- Keeps a rotating collar off the standing parts of a ball bearing, and passes the thrust between them.
- Shaft through it: 7.995 mm.
- On one side, the collar: a flat face 13.4 mm across.
- On the other side, the bearing. Its inner ring reaches from 8 to 9.1 mm across and turns with the shaft. A shield follows out to 11 mm, sunk 0.2 mm. Beyond that the outer ring stands still, level with the inner ring.
- Thrust: up to 20 N. No sliding in normal running.
- The collar is set along the shaft at assembly, so it takes up any difference in thickness.
- Indoors, near grease. 9,000 a year.

Only the inner ring may be touched, so the outside has to stay under 11 mm. At 10 mm it overhangs the sunken shield without reaching the outer ring, even when it sits off centre by the 0.05 mm that its 8.1 mm bore allows.

It bears on the inner ring between 8.1 and 9.1 mm, about 13.5 mm², so 20 N is about 1.5 MPa. Any strip would carry that. I take 0.5 mm stainless 304, which needs no plating and holds the collar well clear of the outer ring.

At 9,000 a year a simple two-station die is worth having: pierce the bore, then blank the outside. The rim is 0.95 mm wide, nearly twice the thickness, so it blanks without twisting. Tumbling takes off the burr, which would otherwise tilt the ring.

The part in build123d (millimetres):

```python
"""Shim."""

from build123d import *

SHIM_D, SHIM_BORE, SHIM_T = 10, 8.1, 0.5
outside = SHIM_D
inside = SHIM_BORE
width = SHIM_T

with BuildPart() as ring:
    with BuildSketch():
        Circle(outside / 2)
        Circle(inside / 2, mode=Mode.SUBTRACT)
    extrude(amount=width)

result = ring.part
```
